Front half of a 40 kHz half-wave transducer, and its only support. Datum: the seat of the piezo rings, forward positive.

- Rings: two, 25 × 10 × 5 mm, squeezed with 14.4 kN by an M8 bolt that reaches to 17.8 mm. A 9.9 mm insulating sleeve enters by 5 mm and centres them.
- Behind the rings: a 10 mm aluminium mass.
- Housing: 37 mm bore; shoulder at 8.9 mm, then a 39 mm bore. A ring clamps at 11.4 mm, between 36 and 38 mm diameter, and has a 22 mm opening from 22.6 to 25.6 mm.
- Vents in the housing, 3.3 mm wide at 5.4 mm, must be screened by earthed metal.
- Horn: M8 stud, 10 mm deep, often changed; this part is held by a spanner.
- Load: 603 N backward. The housing must stay still.
- 400 a year.

This part must vibrate freely and yet carry 603 N. I use titanium grade 2, whose thread stands repeated horn changes, at a length of 38.4 mm, tuned with the rings and rear mass.

The node lies near the seat. There a 1 mm web leaves the body, and a 0.8 mm skirt runs forward to a 2.5 mm lip. The skirt flexes as the node swells, and screens the vents. At 603 N the 3 mm wide web bends to at most about 122 MPa, reckoned with its outer edge free to turn, as the thin skirt holds it only in part; grade 2 yields at 275 MPa. 0.5 mm fillets ease its corners.

The root is 28.4 mm thick, so it backs the whole 25 mm seat. It tapers to a 20 mm nose with flats 16 mm across.

M8 threads run 22 mm deep from the seat and 15 mm from the nose, so neither screw bottoms. A 10 mm pocket, 5 mm deep, takes the sleeve. Nose, lip and skirt are turned while the bar is solid, and both end faces are ground for full contact.

The model, in CadQuery:

```python
"""Front mass."""

import cadquery as cq

M8 = (8, 1.25, 6.8)
M40_FINE = (40, 1, 39)
EDGE = 0.3  # broken edge
NOSE_D, NOSE_FLATS, NOSE_FLATS_L = 20, 16, 14
FRONT_MASS_L, ROOT_D, ROOT_CONE_L = 38.4, 28.4, 6  # tuned for titanium grade 2; the root backs the whole seat
WEB_AT, WEB_T, WEB_R, SKIRT_D, SKIRT_BORE = 1, 1, 0.5, 36, 34.4  # the thin skirt takes up the node's swelling, and screens the pile from the vents
LIP_D, LIP_AT, LIP_T = M40_FINE[2] - 0.05, 8.9, 2.5  # rigid mount: the lip stands still, piloted in the tube and clamped by the ring
PIEZO_D = 25
PIEZO_BORE = 10
FRONT_POCKET_L = 5
PRELOAD_TAP = 22
NOSE_TAP = 15  # the stud seats in the horn and runs free in the nose, so that the faces clamp


def turned(*points):
    """A turned piece, from the (diameter, z) corners of its half section."""
    return cq.Workplane("XZ").polyline([(d / 2, z) for d, z in points]).close().revolve(360, (0, 0, 0), (0, 1, 0))


def ring_groove(bore, outside, z, width):
    """A groove, to be cut out of a piece."""
    return cq.Workplane("XY", origin=(0, 0, z)).circle(outside / 2).circle(bore / 2).extrude(width)


def spanner_flats(across, z, length):
    """The cutter for two flats that face +y and -y."""
    return (
        cq.Workplane("XY", origin=(0, 0, z))
        .pushPoints([(0, side * across) for side in (1, -1)])
        .rect(2 * across, across)
        .extrude(length)
    )


web_face, lip_face = WEB_AT + WEB_T, LIP_AT + LIP_T
mass = turned(
    (0, 0), (PIEZO_D, 0), (PIEZO_D, WEB_AT), (SKIRT_D, WEB_AT), (SKIRT_D, LIP_AT), (LIP_D - 2 * EDGE, LIP_AT), (LIP_D, LIP_AT + EDGE), (LIP_D, lip_face - EDGE),
    (LIP_D - 2 * EDGE, lip_face), (ROOT_D, lip_face), (NOSE_D, lip_face + ROOT_CONE_L), (NOSE_D, FRONT_MASS_L - EDGE), (NOSE_D - 2 * EDGE, FRONT_MASS_L),
    (0, FRONT_MASS_L))
mass = mass.cut(ring_groove(ROOT_D, SKIRT_BORE, web_face, lip_face - web_face))  # frees the skirt from the root
mass = mass.edges().filter(lambda e: abs(e.Center().z - web_face) < EDGE).fillet(WEB_R)
mass = mass.cut(spanner_flats(NOSE_FLATS, FRONT_MASS_L - NOSE_FLATS_L, NOSE_FLATS_L))
mass = mass.faces(">Z").workplane(origin=(0, 0, 0)).cboreHole(M8[2], M8[0], NOSE_TAP)
mass = mass.faces("<Z").workplane(origin=(0, 0, 0)).cboreHole(M8[0], PIEZO_BORE, FRONT_POCKET_L, PRELOAD_TAP)

result = mass
```
